- Joins a robot's elbow drive to its forearm drive and houses the forearm's motor.
- Datum: elbow axis at mid-width; x forward, y left, z up.
- Elbow reducer, from the right: output face at y = −23, 60 mm pilot, eight M8 threads on 42 mm. Its body is 86 mm across; screw heads reach 104.5 mm across, up to y = −54. A V-ring seal on the body, 93 mm across, runs on a flat face at y = −25.
- A cable sleeve enters from the left to y = 51.5; it is 56.6 mm across at its end and 57 mm at y = 57.
- Arm cheeks at y = ±58.5. Behind the axis, stay within 125 mm of it.
- Forearm reducer at x = 175, z = 42: body 74 mm, twelve M3 on 84 mm. The next casting: four M5 on 104 mm.
- Motor 40 mm square, 90 mm long, at z = 87.7; its sliding plate is screwed on at x = 121, y = ±28.
- End-stop buffers strike the top near x = 70, y = ±35.
- 180 N m about the elbow, 160 N m across it.
- 4,000 a year.

Two reducers at right angles must stay square under 180 N m, with a motor and wiring between them. One A356 gravity die casting with sand cores does this at low mass; walls are 7.5 mm.

The elbow reducer sits in a pocket with an 11 mm ring of metal round it; beside the rear opening a short stretch is only 3 mm thick. Its eight screws clamp a 10 mm web. At 20 kN each and friction 0.15 they hold 8 × 20,000 × 0.15 × 0.021 = 504 N m. The pocket's mouth widens to 108 mm to clear the screw heads, which leaves a 2 mm lip at the rear and opens the rounded lower edge.

The front wall is 12 mm thick, for the forearm reducer's threads. Opposite the elbow reducer a 60 mm hole clears the cable sleeve by 1.5 mm.

Top and rear are open for the motor, belt and plugs. Two pads rise beside the motor to take the buffers on metal. The sides stand 1.5 mm off the cheeks.

The part in CadQuery (millimetres):

```python
"""Elbow housing."""

import math
import cadquery as cq


class Datum:
    """A flat face: its outward normal, and where it lies along that axis."""

    def __init__(self, way, level):
        self.way, self.level = way, level


class Holes:
    """spots: the two other coordinates; a negative depth goes outward."""

    def __init__(self, side, spots, d, depth):
        self.side, self.spots, self.d, self.depth = side, spots, d, depth


class Cut:
    """All beyond the side, within these limits."""

    def __init__(self, side, u=(-600, 600), v=(-600, 600)):
        self.side, self.u, self.v = side, u, v


class Pocket:
    def __init__(self, side, u, v, r, depth):
        self.side, self.u, self.v, self.r, self.depth = side, u, v, r, depth


def ring(pcd, count, first=0, at=(0, 0)):
    return [radial(pcd / 2, first + 360 * k / count, at) for k in range(count)]


def radial(radius, angle, at=(0, 0)):
    return at[0] + radius * math.cos(math.radians(angle)), at[1] + radius * math.sin(math.radians(angle))


def grid(us, vs):
    return [(u, v) for u in us for v in vs]


def centres(pitch, teeth, small, large):
    """The distance between the pulleys at which the belt is taut."""
    straight = pitch * (teeth - (small + large) / 2) / 4
    return straight + math.sqrt(straight ** 2 - (pitch * (large - small) / math.pi) ** 2 / 8)


ROLL_Z = 42
AXIS = [(0, 0)]
ROLL_AXIS = [(0, ROLL_Z)]
PITCH = {3: 0.5, 4: 0.7, 5: 0.8, 6: 1, 8: 1.25, 10: 1.5, 12: 1.75}
CLEAR = {3: 3.4, 4: 4.5, 5: 5.5, 6: 6.6, 8: 9, 10: 11, 12: 13.5}
LEAD_IN = 0.5
MARK = (-1.25, 1.25)  # a notch on both sides of each joint; they line up at the axis's zero
REDUCER_3 = dict(length=46, out_d=60, out_pcd=42)
REDUCER_4 = dict(pcd=84, count=12, body=74)
PILOT_DEPTH = 2
BELT_4 = dict(pitch=3, teeth=70, small=30, large=48)
MOTOR_4_AT = (0, ROLL_Z + centres(**BELT_4))
DRAFT, FLANK_CROWN, SIDE_CROWN = 1.5, 4, 2
ELBOW = dict(
    rows=((-8, -62, 115, 57, 14), (20, -62, 115, 57, 14), (115, -39, 115, 57, 14), (175, -21, 107, 57, 16), (225, -14, 101, 55, 21),
          (276, -10, 94, 53, 28)),
    step=9,
    tail=(-72, 62, 46, 14),
)
ELBOW_WALL = 7.5
STOCK, BLEND = 1.5, 2.5  # castings: stock on machined faces, and radius of inside corners
COVER_SCREW = 4
ELBOW_SEAT = -69
ELBOW_FRONT = 175
ELBOW_REAR = -56
ELBOW_TOP = 97
TOP_COVER_SPAN = (-10, 155)
ELBOW_HUB = ELBOW_SEAT + REDUCER_3["length"]
STOP_PADS, STOP_PADS_APART = (52, 88), 43  # here the casting rises through the top cover on both sides, for the elbow's end-stop buffers
TOP_SEAT = Datum("+Z", ELBOW_TOP)
ELBOW_FACES = [Cut(Datum("+X", ELBOW_FRONT)), Cut(Datum("-X", ELBOW_REAR)), Cut(TOP_SEAT, (TOP_COVER_SPAN[0], STOP_PADS[0])), Cut(TOP_SEAT, (STOP_PADS[1], TOP_COVER_SPAN[1])),
               Pocket(TOP_SEAT, (STOP_PADS[0] - 22, STOP_PADS[1] + 22), (-STOP_PADS_APART / 2, STOP_PADS_APART / 2), 10, -25)]
ELBOW_PASSAGES = [Holes(Datum("-Y", ELBOW_HUB - PILOT_DEPTH - STOCK), AXIS, 96, -50), Holes(Datum("-Y", -52.5), AXIS, 108, -24),
                  Holes(Datum("+Y", 76), AXIS, 60, 36), Holes(Datum("+X", ELBOW_FRONT + 20), ROLL_AXIS, REDUCER_4["body"] - 2 * STOCK, 40),
                  Pocket(Datum("-X", ELBOW_REAR - 22), (-33, 33), (16, 93), 6, 29.5)]
ELBOW_FLOOR = Holes(Datum("-Y", ELBOW_HUB - PILOT_DEPTH), AXIS, 94, -3)
ELBOW_PILOT = Holes(ELBOW_FLOOR.side, AXIS, REDUCER_3["out_d"], PILOT_DEPTH)
ELBOW_BOLTS = Holes(Datum("+Y", ELBOW_HUB + 10), ring(REDUCER_3["out_pcd"], 8), CLEAR[8], 11)
ELBOW_BOLT_SEAT = Holes(ELBOW_BOLTS.side, AXIS, 59, -3)
REDUCER_4_BORE = Holes(Datum("+X", ELBOW_FRONT), ROLL_AXIS, REDUCER_4["body"], 13)
REDUCER_4_THREADS = Holes(REDUCER_4_BORE.side, ring(REDUCER_4["pcd"], REDUCER_4["count"], 0, ROLL_AXIS[0]), 3, 9)
EXTENSION_THREADS = Holes(REDUCER_4_BORE.side, ring(104, 4, 45, ROLL_AXIS[0]), 5, 13)
LEAD_WAY = Holes(REDUCER_4_BORE.side, [(24.5, 92.5)], 17, 14)  # for leads that run on into the next casting
TOP_COVER_THREADS = Holes(TOP_SEAT, grid((0, 96, 145), (-46, 46)), COVER_SCREW, 9)
REAR_COVER_THREADS = Holes(Datum("-X", ELBOW_REAR), grid((-40, 40), (30, 66)), COVER_SCREW, 8.5)
EYE_THREAD = Holes(Datum("+Z", 113), [(-26, 0)], 8, 17)  # for a lifting eye
EYE_SEAT = Holes(EYE_THREAD.side, EYE_THREAD.spots, 26, -4)
SMALL_PLATE_SLOTS = grid((0,), (-28, 28))
MOTOR_4_LUGS = Pocket(Datum("+Z", 76), (104, 121), (-42, 42), 5, -22)
MOTOR_4_THREADS = Holes(Datum("-X", MOTOR_4_LUGS.u[1]), [(v, MOTOR_4_AT[1]) for _, v in SMALL_PLATE_SLOTS], 4, 12)
ELBOW_CLIP_THREAD, LOOP_CLIP_THREAD = Holes(Datum("+Z", 58), [(4, 19)], 5, 9), Holes(Datum("+Z", -20), [(112, 40)], 5, 8)
FRONT_CLIP_THREAD, ELBOW_EARTH = Holes(Datum("+Z", 65), [(137, 30)], 5, 9), Holes(Datum("+Z", 64), [(6, -24)], 5, 9)
ELBOW_EARTH_SEAT = Holes(ELBOW_EARTH.side, ELBOW_EARTH.spots, 13, -3)
ELBOW_MARK = Pocket(Datum("-Y", -58), MARK, (66, 76), 1, 2.5)
CAPSULE_STAY_THREAD = Holes(REDUCER_4_BORE.side, [(-24, 87.5)], 3, 7.5)


def row_outline(x, y0, y1, z, r):
    """The outline across X at x: y0 to y1 wide, z high to both sides of the parting; drafted, crowned flanks and corners of radius r."""
    lean, low, high = (math.radians(t) for t in (DRAFT, FLANK_CROWN, 90 - SIDE_CROWN))
    a, b = (y1 - y0) / 2 - r * (math.cos(low) - math.cos(high)), z - r * (math.sin(high) - math.sin(low))
    p, q, u, v = math.cos(lean) - math.cos(low), math.cos(high), math.sin(low) - math.sin(lean), 1 - math.sin(high)
    spots = [((y1 - y0) / 2, 0)]
    for radius, first, last in (((a * v - b * q) / (p * v - u * q), lean, low), (r, low, high)):
        s, h = spots[-1]
        spots += [(s + radius * (math.cos(t) - math.cos(first)), h + radius * (math.sin(t) - math.sin(first))) for t in ((first + last) / 2, last)]
    spots += [(0, z), *((-s, h) for s, h in spots[::-1])]
    return cq.Wire.assembleEdges([
        cq.Edge.makeThreePointArc(*(cq.Vector(x, (y0 + y1) / 2 + way * s, way * h) for s, h in spots[k:k + 3]))
        for way in (1, -1) for k in range(0, 10, 2)
    ])


def even(rows, step):
    """Rows at even steps, on curves that pass through the given ones and never overshoot them."""
    steps = [math.hypot(b[0] - a[0], max(abs(v - u) for u, v in zip(a[1:4], b[1:4]))) for a, b in zip(rows, rows[1:])]
    rates = [[(v - u) / h for u, v in zip(a, b)] for a, b, h in zip(rows, rows[1:], steps)]
    slopes = [rates[0], *([2 * p * q / (p + q) if p * q > 0 else 0 for p, q in zip(a, b)] for a, b in zip(rates, rates[1:])), rates[-1]]
    out, count = [], round(sum(steps) / step) + 1
    for i in range(count):
        s, k = i * sum(steps) / (count - 1), 0
        while k < len(steps) - 1 and s > steps[k]:
            s, k = s - steps[k], k + 1
        t, h = s / steps[k], steps[k]
        out.append([(1 + 2 * t) * (1 - t) ** 2 * a + t * (1 - t) ** 2 * h * p + t * t * (3 - 2 * t) * b + t * t * (t - 1) * h * q
                    for a, b, p, q in zip(rows[k], rows[k + 1], slopes[k], slopes[k + 1])])
    return out


def skin(rows, step, tail, wall=0):
    """A link's outer body, lofted through its rows; with wall, the room inside it."""
    last = len(rows) - 1

    def inset(k, i):
        a, b = rows[max(k - 1, 0)], rows[min(k + 1, last)]
        return wall * math.hypot(1, (b[i] - a[i]) / (b[0] - a[0]))

    sized = [(x, y0 + inset(k, 1), y1 - inset(k, 2), z - inset(k, 3), max(r - max(inset(k, i) for i in (1, 2, 3)), 3)) for k, (x, y0, y1, z, r) in enumerate(rows)]
    _, y0, y1, z, r = sized[0]
    end, *radii = tail
    closing = []
    for turn in range(5, 85, 5):
        ahead = (max(radii) - wall) * (1 - math.cos(math.radians(turn)))
        low, high, side = (q - wall - math.sqrt((q - wall) ** 2 - max(q - wall - ahead, 0) ** 2) for q in radii)
        closing.append((end + wall + ahead, y0 + low, y1 - high, z - side, r))
    body = cq.Solid.makeLoft([row_outline(*row) for row in even(closing + sized, step)])
    return cq.Workplane(obj=body).rotate((0, 0, 0), (1, 0, 0), 90)


def seat(side):
    """A workplane on a face; its x and y are the two other coordinates."""
    axis = side.way[1]
    return cq.Workplane({"X": "YZ", "Y": "XZ", "Z": "XY"}[axis], origin=tuple(side.level if a == axis else 0 for a in "XYZ"))


def outward(side):
    """Which way along its workplane's normal a face looks."""
    return 1 if side.way in ("+X", "-Y", "+Z") else -1


def turned(holes, *outline):
    """Bodies of revolution on the holes' axes, from (radius, height above the face) corners."""
    way = outward(holes.side)
    body = (
        cq.Workplane("XZ")
        .polyline([(r, way * h) for r, h in outline])
        .close()
        .revolve(360, (0, 0, 0), (0, 1, 0))
        .rotate((0, 0, 0), (0, 0, 1), 17)
        .val()
    )
    return seat(holes.side).pushPoints(holes.spots).eachpoint(lambda loc: body.moved(loc), True)


def rods(holes, d, low, high):
    return turned(holes, (0, low), (d / 2, low), (d / 2, high), (0, high))


def block(x, y, z):
    return cq.Workplane().box(x[1] - x[0], y[1] - y[0], z[1] - z[0], centered=False).translate((x[0], y[0], z[0]))


def prism(f, height):
    (u0, u1), (v0, v1) = f.u, f.v
    return seat(f.side).moveTo((u0 + u1) / 2, (v0 + v1) / 2).rect(u1 - u0, v1 - v0).extrude(outward(f.side) * height)


def remove(body, *features):
    """Faces, pockets and plain holes."""
    for f in features:
        if isinstance(f, Cut):
            cutter = prism(f, 600)
        elif isinstance(f, Pocket):
            cutter = prism(f, -f.depth).edges(f"|{f.side.way[1]}").fillet(f.r)
        else:
            cutter = rods(f, f.d, *sorted((0, -f.depth)))
        body = body.cut(cutter)
    return body


def bore(body, *features, lead=LEAD_IN):
    """Fitting bores, with a lead-in."""
    for f in features:
        r = f.d / 2
        body = body.cut(turned(f, (0, -f.depth), (r, -f.depth), (r, -lead), (r + lead + 1.2, 1.2), (r, 2), (0, 2)))
    return body


def tap(body, *features):
    """Tapped holes, drilled three pitches deeper than the thread."""
    for f in features:
        core, floor = round(f.d - PITCH[f.d] + 0.01, 1) / 2, -f.depth - 3 * PITCH[f.d]
        body = body.cut(turned(f, (0, floor), (core, floor), (core, -f.depth), (f.d / 2, -f.depth), (f.d / 2, 0.5), (0, 0.5)))
    return body


def elbow_room():
    # flat end walls, with round corners
    room = remove(skin(**ELBOW, wall=ELBOW_WALL), Cut(Datum("-X", ELBOW_REAR + 7))).faces("<X").edges().fillet(BLEND)
    room = remove(room, Cut(Datum("+X", ELBOW_FRONT - 12))).faces(">X").edges().fillet(BLEND)
    room = room.cut(rods(ELBOW_BOLT_SEAT, 118, -60, STOCK))  # web and wall round the elbow reducer
    x = MOTOR_4_THREADS.side.level
    for y in ((-60, -21), (21, 60)):  # lugs for the plate of the forearm's motor
        room = room.cut(block((x - STOCK, x + 9), y, (79, ELBOW_TOP - 2)))
    for holes, inward, thick in ((ELBOW_CLIP_THREAD, 7, 7), (FRONT_CLIP_THREAD, 5, 7), (LOOP_CLIP_THREAD, 16, 20)):  # brackets for the clips
        (x, y), z = holes.spots[0], holes.side.level
        room = room.cut(block((x - 6, x + 6), (y - inward, 60), (z - thick, z)))
    room = room.cut(rods(ELBOW_EARTH, 12, -9, STOCK))
    for way in (-1, 1):
        room = room.cut(block((STOP_PADS[0] - 3, STOP_PADS[1] + 3), sorted((way * (STOP_PADS_APART / 2 + 1), way * 60)), (ELBOW_TOP - 4, 120)))
    # metal round the threads
    for holes, d, depth in ((TOP_COVER_THREADS, 13.5, 14), (REAR_COVER_THREADS, 12, 14), (EXTENSION_THREADS, 12, 18), (EYE_THREAD, 22, 13)):
        room = room.cut(rods(holes, d, -depth, 30))
    return room


housing = remove(skin(**ELBOW), *ELBOW_FACES).cut(elbow_room())
housing = remove(housing, *ELBOW_PASSAGES, ELBOW_FLOOR, ELBOW_BOLT_SEAT, ELBOW_BOLTS, LEAD_WAY, EYE_SEAT, MOTOR_4_LUGS, ELBOW_EARTH_SEAT, ELBOW_MARK)
housing = bore(housing, ELBOW_PILOT, REDUCER_4_BORE)
housing = tap(housing, REDUCER_4_THREADS, EXTENSION_THREADS, TOP_COVER_THREADS, REAR_COVER_THREADS, EYE_THREAD, MOTOR_4_THREADS, CAPSULE_STAY_THREAD,
              ELBOW_CLIP_THREAD, FRONT_CLIP_THREAD, LOOP_CLIP_THREAD, ELBOW_EARTH)

result = housing
```
